Please design the fixed half of a miniature ball guide. Datum: centre of its flat underside, X along travel, Z up, mm. It stands on a base with clearance holes for M1.6 screws at X ±4; the screw tips reach Z 1.65. A straight edge on the base locates it at Y −3.5, up to Z 2.0. Two rows of six 1 mm balls, pitch 1.4, run at Y ±2, Z 3.0, and shift 2.5 each way with their cage. The cage is 4.25 wide outside and its floor lies at Z 1.9 to 2.15. A fixed 0.8 pin must stand up through that floor at X 0, Y −0.5; it has a 1.2×0.4 head and 1.7 of shank. The table passes at Z 4.0, and a mounting screw's 1.8 head sits at X 7.75, Y 2. The worst ball load is 29 N at 45 degrees, from a moment of 0.4 N m on the table. Balls must go in from one end. Volume: 400 a year.

With 29 N on a 1 mm ball the tracks must be hard, so the rail is 440C. Threads and pin hole are made soft. After hardening, the flanks are ground as datum and the channel and tracks are wire-cut and polished.

- **Tracks:** each is a gothic arch of 0.54 mm radius, which puts the contact at 45 degrees and carries load up, down and sideways.
- **Length:** the outer ball reaches 3.5 + 2.5 = 6.0 mm from the centre. At 13.3 mm long, the rail ends 0.65 mm beyond it and still clears the mounting screw's head.
- **Section:** 7 mm wide with a 4.4 mm channel, leaving about 1 mm of steel behind each track and 0.075 mm beside the cage. The top is at Z 3.7, 0.3 mm below the table.
- **Floor:** 1.75 mm thick, so the screw tips stay 0.1 mm under it. The pin's head sinks 0.45 mm into the underside, where the base covers it.
- **Loading:** 1.3 mm countersinks at one end lead the balls in.

The model, in build123d:

```python
"""Rail. Its underside is at Z 1.5 here, so heights are 1.5 more than from the brief's datum."""

from math import sqrt
from build123d import *

HEIGHT = 7
PLATE = 1.5
BLEND_R = 0.2
GUIDE_L = 13.3
BALL_D = 1
BALL_Y = 2
BALL_Z = 4.5
RACE_R, RACE_MOUTH = 0.54, 1.3
RACE_SHIFT = (RACE_R - BALL_D / 2) / sqrt(2)  # of a flank's centre from the ball's, for contact at 45 degrees
RAIL_W, RAIL_TOP, CHANNEL_W, CHANNEL_FLOOR = 7, 5.2, 4.4, 3.25
PIN_HOLE_D = 0.85
PIN_Y = 0.5
PIN_SINK_D = 1.3
PIN_SINK = 0.45
SCREW_D = 1.6
RAIL_THREADS = [(-4, 0), (4, 0)]
ON_FLOOR = (Align.CENTER, Align.CENTER, Align.MIN)


def patch(xs, ys, radius=BLEND_R):
    """A rectangle from xs[0] to xs[1] and ys[0] to ys[1], with round corners."""
    with BuildSketch(mode=Mode.PRIVATE) as plan:
        with Locations((xs[0], ys[0])):
            Rectangle(xs[1] - xs[0], ys[1] - ys[0], align=Align.MIN)
        if radius:
            fillet(plan.vertices(), radius)
    return plan.sketch


def about(middle, size):
    return middle - size / 2, middle + size / 2


def raceways():
    """The section of both gothic ball tracks."""
    with BuildSketch(mode=Mode.PRIVATE) as arch:
        Circle(BALL_D)
        for centre in GridLocations(2 * RACE_SHIFT, 2 * RACE_SHIFT, 2, 2).locations:
            with Locations(centre):
                Circle(RACE_R, mode=Mode.INTERSECT)
    return [Pos(y, BALL_Z) * arch.sketch for y in (-BALL_Y, BALL_Y)]


with BuildPart() as rail:
    with BuildSketch(Plane.YZ):
        add(patch(about(0, RAIL_W), (PLATE, RAIL_TOP), 0))
        add(patch(about(0, CHANNEL_W), (CHANNEL_FLOOR, HEIGHT)), mode=Mode.SUBTRACT)
        add(raceways(), mode=Mode.SUBTRACT)
    extrude(amount=GUIDE_L / 2, both=True)
    # the balls run in through these mouths
    with Locations([Plane((-GUIDE_L / 2, y, BALL_Z), z_dir=(1, 0, 0)) for y in (-BALL_Y, BALL_Y)]):
        Cone(RACE_MOUTH / 2, 0, RACE_MOUTH / 2, align=ON_FLOOR, mode=Mode.SUBTRACT)
    with Locations(RAIL_THREADS):
        Hole(SCREW_D / 2)
    with Locations(Location((0, -PIN_Y, PLATE), (180, 0, 0))):
        CounterBoreHole(PIN_HOLE_D / 2, PIN_SINK_D / 2, PIN_SINK)

result = rail.part
```
